Some outlets of a power strip must take a C14 or a C20 plug, and this is the tongue inside them.

Datum: middle of the outlet's face; x toward earth, z outward.

- C14 blades, 4 (x) × 2 (y), at (2, 0) and (-2, ±7). C20 blades, 2 (x) × 6 (y), at (4, 0) and (-4, ±6.5).
- Each pole's two contacts come from behind and fill 8.8 (x) × 5.6 (y), up to z = -4.7. For earth they span x = -2.1 to 6.7; the others are mirrored in x, at y = ±7.
- Body within 23 (y) × 15.8 (x). The recess in a C14's skirt is 24.25 across y and must be gripped lightly.
- It is welded to a polycarbonate floor at z = -18.5, in a recess 0.7 deep. It must not enter the 23 × 15.8 recess of a plain C13 tongue.
- Poles sealed from each other at 230 V; 240,000 a year.

At each pole the two blades cross, so the slot is a T: stem 4.4 × 2.3 for the C14, bar 2.4 × 6.6 for the C20. The body follows the poles in three lobes, each 11.2 long.

The pockets are 9.1 × 6, and 1 mm apart. A C20 blade is as wide as its pocket, and 0.5 off the pocket's middle at two poles, so the bar runs on to the foot as a groove for the blade's edges. At those two poles the groove passes a corner of the earth pocket, and the wall between poles is down to 0.7 mm there at the foot.

Two round ribs grip the C14's skirt from inside. They measure 24.3 across at mid-height and 24.5 at the foot, against the 24.25 recess. Behind them the wall is thinned to about 1 mm so that it gives. They run down to the foot and so keep this core out of a plain C13 seat.

It is moulded in PC V0 with a straight pull. A 0.6 × 0.3 energy director round every pocket makes the ultrasonic weld a seal between poles.

The model, in FreeCAD:

```python
"""Combination core. z = 0 lies 4 below the outlet's face, which is the brief's datum. The bars of its T slots run on to the foot as grooves for the edges of a C20's blades, drafted from behind."""

import FreeCAD as App
import Part
from FreeCAD import Vector
import math

MODULE_H = 4
SKIN, THIN, DRAFT, WELL_DEPTH = 1.5, 1, 0.5, 18.5
CEILING, FLOOR = MODULE_H - SKIN, MODULE_H - WELL_DEPTH
C13_CORE = (15.8, 23, 4.6, 3)
LOBE_L, LOBE_W, LOBE_R = 11.2, 10, 2.2
POLE_PITCH = 7
C14_BLADES = ((-2, POLE_PITCH), (2, 0), (-2, -POLE_PITCH))  # IEC 60320 C14: 14 apart, earth 4 off
C20_BLADES = ((-4, 6.5), (4, 0), (-4, -6.5))  # IEC 60320 C20: 13 apart, earth 8 off
C14_SLOT, C20_SLOT = (4.4, 2.3, 0.3), (2.4, 6.6, 0.3)  # for blades of 4 x 2 and 6 x 2
POCKET_W, LOBE_WALL = POLE_PITCH - THIN, 1.05
SEAT = FLOOR - 0.7
DIRECTOR_W, DIRECTOR_H, DIRECTOR_FLANK = 0.6, 0.3, 30  # energy director, drawn before it melts and the core settles
CORE_FOOT = SEAT + DIRECTOR_H
STRAP_TOP = -3
STRAP_FOOT = -10.5
RIB_R = 0.85
LOBE_RIBS = [(-2.3, side * (12.25 - RIB_R)) for side in (1, -1)]  # on the combination core, 0.1 tight in the 24.25 recess of an IEC 60320 C14


def symmetric(half):
    """An outline through these corners on the +y side, left to right, and their mirror images."""
    return [(x, -y, r) for x, y, r in half] + half[::-1]


def drafted(outline, z0, z1, places=((0, 0),), angle=DRAFT, r=0):
    """Prisms of an outline at these places, full size at z0, narrowing toward z1 and rounded on top by r.

    The outline is a list of square (x, y, radius) corners, counterclockwise."""
    inset = abs(z1 - z0) * math.tan(math.radians(angle))
    corners, faces = [], []
    for i, (x, y, radius) in enumerate(outline):
        before, after = outline[i - 1], outline[(i + 1) % len(outline)]
        u = Vector(x - before[0], y - before[1], 0).normalize()
        v = Vector(after[0] - x, after[1] - y, 0).normalize()
        turn = u.cross(v)  # up at a corner, down in a hollow
        centre = Vector(x, y, 0) + (v - u) * radius
        arcs = []
        for z, d in ((z0, 0), (z1, inset)):
            c, rho = centre + Vector(0, 0, z), radius - turn.z * d
            arcs.append((c - v * rho, c + (u - v) * (rho / math.sqrt(2)), c + u * rho))
        corners.append(arcs)
        flank = Part.LineSegment(arcs[0][0], arcs[1][0]).toShape()
        faces.append(flank.revolve(centre, turn, 90))

    for (a0, a1), (b0, b1) in zip(corners, corners[1:] + corners[:1]):
        faces.append(Part.Face(Part.makePolygon([a0[2], b0[0], b1[0], a1[2], a0[2]])))

    for ring in zip(*corners):
        edges = []
        for arc, following in zip(ring, ring[1:] + ring[:1]):
            edges.append(Part.Arc(*arc).toShape())
            edges.append(Part.LineSegment(arc[2], following[0]).toShape())
        faces.append(Part.Face(Part.Wire(edges)))

    prism = Part.makeSolid(Part.makeShell(faces))
    if r:
        prism = prism.makeFillet(r, [edge for edge in prism.Edges if edge.BoundBox.ZMin > z1 - 0.01])
    return [prism.translated(Vector(x, y, 0)) for x, y in places]


def oblong(along, across, r, grow=0):
    x, y = along / 2 + grow, across / 2 + grow
    return [(-x, -y, r + grow), (x, -y, r + grow), (x, y, r + grow), (-x, y, r + grow)]


def trefoil():
    """A lobe round each pole, within the C13 outline."""
    x, y, r, hollow = C13_CORE[0] / 2, C13_CORE[1] / 2, LOBE_R, 1
    step, notch, nose = LOBE_L - x, y - LOBE_W, LOBE_W / 2
    return symmetric([(-step, notch, hollow), (-x, notch, r), (-x, y, r), (step, y, r), (step, nose, hollow), (x, nose, r)])


def grip_rib(foot):
    """A round rib from z = foot, with a lead-in for the plug's skirt."""
    knee = (STRAP_TOP + STRAP_FOOT) / 2
    knee_r = RIB_R - (knee - foot) / 100
    shank = Part.makeCone(RIB_R, knee_r, knee - foot, Vector(0, 0, foot))
    lead_in = Part.makeCone(knee_r, 0.3, STRAP_TOP - knee, Vector(0, 0, knee))
    return shank.fuse(lead_in)


def outlet_core(outline, pockets, grooves=()):
    """A core with slots for a C14, and pockets open to the back. The energy director runs round each, so that the weld seals the poles from each other."""
    core = drafted(outline, CORE_FOOT, MODULE_H, r=0.5)[0]
    rooms = (*pockets, *grooves)
    for size, places in rooms:
        core = core.fuse(drafted(oblong(*size, (THIN + DIRECTOR_W) / 2), CORE_FOOT, SEAT, places, DIRECTOR_FLANK))
    for size, places in rooms:
        core = core.cut(drafted(oblong(*size, (THIN - DIRECTOR_W) / 2), CORE_FOOT, SEAT, places, -DIRECTOR_FLANK))
    for size, places in pockets:
        core = core.cut(drafted(oblong(*size), CORE_FOOT, CEILING, places, r=0.25))
    return core.cut(drafted(oblong(*C14_SLOT), CEILING - 0.5, MODULE_H, C14_BLADES, -8))


# each room is an oblong's (along, across, radius) and its places
combi_pockets = (
    (LOBE_L - 2 * LOBE_WALL, POCKET_W, 0.45),
    [(math.copysign((C13_CORE[0] - LOBE_L) / 2, u), v) for u, v in C14_BLADES],
)
behind_ribs = (
    (LOBE_L - 2 * LOBE_R, 2 * THIN, 0.8),
    [(x, math.copysign(C13_CORE[1] / 2 - LOBE_WALL - THIN, y)) for x, y in LOBE_RIBS],
)  # a thin wall there gives to the skirt
grooves = ((C20_SLOT[0] + 0.2, C20_SLOT[1] + 0.2, C20_SLOT[2] + 0.1), C20_BLADES)

core = outlet_core(trefoil(), [combi_pockets, behind_ribs], [grooves])
for x, y in LOBE_RIBS:
    # turned so that the rib's seam lies inside the core
    rib = grip_rib(CORE_FOOT).rotated(Vector(0, 0, 0), Vector(0, 0, 1), -math.copysign(90, y))
    core = core.fuse(rib.translated(Vector(x, y, 0)))
for z in (MODULE_H, CORE_FOOT):
    core = core.cut(drafted(oblong(*C20_SLOT), CEILING, z, C20_BLADES, -DRAFT))

result = core.removeSplitter()
Part.show(result)
```
